On top of the ring magnet in our balance's weighing cell goes a part that turns the flux outward, through the moving coil. Measure from the magnet's top face.

The magnet is 24 mm across with a 5.2 mm bore, and gives 1.1 T. A centring tube, 4.98 mm across, stands up through it to 3.5 mm. The coil surrounds the part from -0.5 to +5.5 mm and moves 0.1 mm up and down; its force per ampere must not change as it does. The coil sits on a former with a 24.8 mm bore, whose roof is at 6 mm. The tip of the former's 3 mm screw hangs on the axis, down to 4.5 mm. Nothing may touch the former or its screw.

The part is bonded to the magnet and carries no load but the coil's reaction, about 0.8 N. It lives indoors at 10 to 30 °C. We build 4,000 balances a year, with one in each.

The coil's force must stay the same over its 0.1 mm of movement. A disc 5 mm thick does that: the 6 mm coil overhangs it by 0.5 mm at each end, so the coil always covers the whole pole edge.

The thickness also suits the flux. The magnet gives at most 1.1 T x 431 mm² = 474 T mm², and the disc's edge has 354 mm² below its chamfer, so the steel sees about 1.3 T and does not saturate. I use free-cutting steel 11SMnPb30, turned and nickel plated against rust.

The diameter is 24 mm, equal to the magnet's, and leaves 0.4 mm to the former all round. To keep that gap even, the centre hole is reamed to 5 mm and fits the tube with 0.02 mm of play. The hole goes right through, since the former's screw dips 0.5 mm into it. The top edge has a 0.3 mm chamfer.

CAD program (OpenSCAD, mm):

```openscad
// Pole disc.

$fn = 96;

POLE_D = 24;
POLE_H = 5;
CORE_D = 5;
CHAMFER = 0.3;

r = POLE_D / 2;

rotate_extrude()
    polygon([
        [CORE_D / 2, 0],
        [r, 0],
        [r, POLE_H - CHAMFER],
        [r - CHAMFER, POLE_H],
        [CORE_D / 2, POLE_H]
    ]);
```
